- Job: stiffen the welded plinth of a palletizing robot and carry the robot's foot down to a concrete floor.
- Datum: centre of the plinth, at floor level.
- Above: a steel top plate 30 mm thick, underside at 140 mm.
- At the ends: two long side walls with inner faces at ±610 mm.
- The foot rests on four pads on the plate, each 100 x 230 mm and set diagonally, centred 314 mm from the middle in both directions. Threaded M24 holes lie 46 mm either side of that line.
- Two ribs stand on the lines at ±314 mm; two close the plinth at its ends.
- Worst load: 35 kN down through one pad, when the arm brakes at full reach.
- Hosed down daily; welded in, then painted with the plinth.
- 2,400 a year.

The rib has to pass pad loads straight to the floor, so it is a plain upright strip that fills the space: 1,220 long and 140 high.

I saw it from S235 flat bar, which comes with straight edges and welds without preheating. Each piece then needs one cut at either end and no machining.

Thickness is the only free size, and I take 10 mm. A rib crosses a diagonal pad over 100 / sin 45° = 141 mm, so 35 kN gives 35,000 / (141 x 10) = 25 MPa. Buckling is far off: a strip 140 high and 10 thick has a slenderness of 48, for an elastic limit near 880 MPa. At 10 mm the rib's faces also stay 29 mm clear of the M24 threads beside it.

There are no holes or notches. One piece serves all four places.

The model, in build123d:

```python
"""Plinth rib. It is drawn about its own middle, not the plinth's; z = 0 is the floor."""

from math import radians, tan
from typing import NamedTuple
from build123d import *

DRILL_POINT = 118
LEAD_IN = 0.6
CENTRE = ((0, 0),)


class Seat(NamedTuple):
    """A round face or bore. The plane is its floor, and metal is taken from depth above it."""
    plane: Plane
    d: float
    depth: float
    inner: float = 0
    mouth: float = 0  # a bore that fits: the height of its chamfered mouth
    spots: list = CENTRE


class Pad(NamedTuple):
    """An oblong face. The plane is its floor, and metal is taken from depth above it."""
    plane: Plane
    length: float
    width: float
    depth: float
    spots: list = CENTRE
    corner: float = 10


PLINTH_HEIGHT = 180
PLINTH_WIDTH = 1240
PLINTH_PLATE = 30
PLINTH_WALL = 10
PLINTH_PAD = (100, 230, 10)
PLINTH_RIB = PLINTH_HEIGHT - PLINTH_PAD[2] - PLINTH_PLATE  # the height of the flat bar for ribs and sides


def outline(points):
    """A polygon. A third number on a point rounds that corner."""
    with BuildSketch() as sketch:
        Polygon(*[p[:2] for p in points], align=None)
        for x, y, radius in (p for p in points if len(p) > 2):
            fillet(sketch.vertices().sort_by_distance((x, y))[0], radius)
    return sketch.sketch


def oblong(length, width, radius=0, spots=CENTRE):
    with BuildSketch() as sketch, Locations(*spots):
        RectangleRounded(length, width, radius) if radius else Rectangle(length, width)
    return sketch.sketch


def turn(points, plane=Plane.XY, mode=Mode.ADD):
    """Revolves a profile of (radius, z) about the plane's normal."""
    revolve(Plane(plane.origin, plane.x_dir, -plane.y_dir) * outline(points), Axis(plane.origin, plane.z_dir), mode=mode)


def hole_profile(h):
    core, bottom = h.core / 2, h.core_depth + h.through
    points = [(0, 0.5), (h.sink[0] / 2, 0.5), (h.sink[0] / 2, -h.sink[1]), (h.d / 2, -h.sink[1])] if h.sink[0] else [(0, 0.5), (h.d / 2, 0.5)]
    if h.through:
        return points + [(h.d / 2, -bottom), (0, -bottom)]
    if bottom > h.depth:
        points += [(h.d / 2, -h.depth), (core, -h.depth)]
    return points + [(core, -bottom), (0, -bottom - core / tan(radians(DRILL_POINT / 2)))]


def seat_profile(s):
    a, b, top = s.inner / 2, s.d / 2, s.depth + 0.5
    wall = [(b, s.mouth - LEAD_IN), (b + LEAD_IN, s.mouth), (b + LEAD_IN, top)] if s.mouth else [(b, top)]
    return [(a, 0), (b, 0), *wall, (a, top)]


def cutter(cut):
    """What one hole, seat or pad takes away, about its own origin."""
    with BuildPart() as part:
        if isinstance(cut, Pad):
            extrude(oblong(cut.length, cut.width, cut.corner), cut.depth + 0.5)
        else:
            turn(seat_profile(cut) if isinstance(cut, Seat) else hole_profile(cut))
    return part.part


def machine(*cuts):
    for cut in cuts:
        tool = cutter(cut)
        with Locations(*[cut.plane.location * Pos(x, y) for x, y in cut.spots]):
            add(tool, mode=Mode.SUBTRACT)


def plate(blank, thickness, *cuts):
    with BuildPart() as part:
        extrude(blank, thickness)
        machine(*cuts)
    return part.part


result = plate(oblong(PLINTH_WIDTH - 2 * PLINTH_WALL, PLINTH_WALL), PLINTH_RIB)
```
